- Job: spreads the pressure of two screws over a carbon propeller's hub, so that the heads don't dig in.
- The hub is 28 mm across and 4 mm thick. From its lower face, a 4 mm centring pin rises 3.4 mm into it.
- Two M3 button-head screws pass the hub 6 mm either side of the axis. Their heads are 5.7 mm across.
- The propeller pulls upward with up to 54 N and takes up to 1.1 N m, at up to 7,900 rpm.
- It comes off by hand tool whenever a propeller is changed, outdoors.
- Ten aircraft a year with eight propellers each: 80 pieces.

A plain washer under each head would press on a small ring of carbon. One disc under both heads shares the load and can't turn. I laser-cut it from 2 mm 7075 sheet, then tumble it so that no burr marks the hub, and anodise it.

The diameter is 20 mm. The screw heads reach 6 + 2.85 = 8.85 mm from the axis, so they sit fully on the disc with 1.15 mm outside them, and the disc stays well within the 28 mm hub. The two holes are 3.4 mm, an easy fit for M3, because the pin below already centres the propeller.

That pin ends 0.6 mm under the hub's upper face, so the disc needs no centre hole. With two equal holes and two equal faces it can't be fitted the wrong way, and it serves propellers of either hand.

The part in FreeCAD (millimetres):

```python
"""Clamp disc."""

import FreeCAD as App
import Part
from FreeCAD import Vector

CLEAR = {2.5: 2.9, 3: 3.4, 4: 4.5, 5: 5.5, 6: 6.4, 6.35: 6.6}
PROP_BOLTS = (-6, 6)
DISC_D = 20
DISC_T = 2

disc = Part.makeCylinder(DISC_D / 2, DISC_T)
for y in PROP_BOLTS:
    disc = disc.cut(Part.makeCylinder(CLEAR[3] / 2, DISC_T, Vector(0, y, 0)))

result = disc
Part.show(result)
```
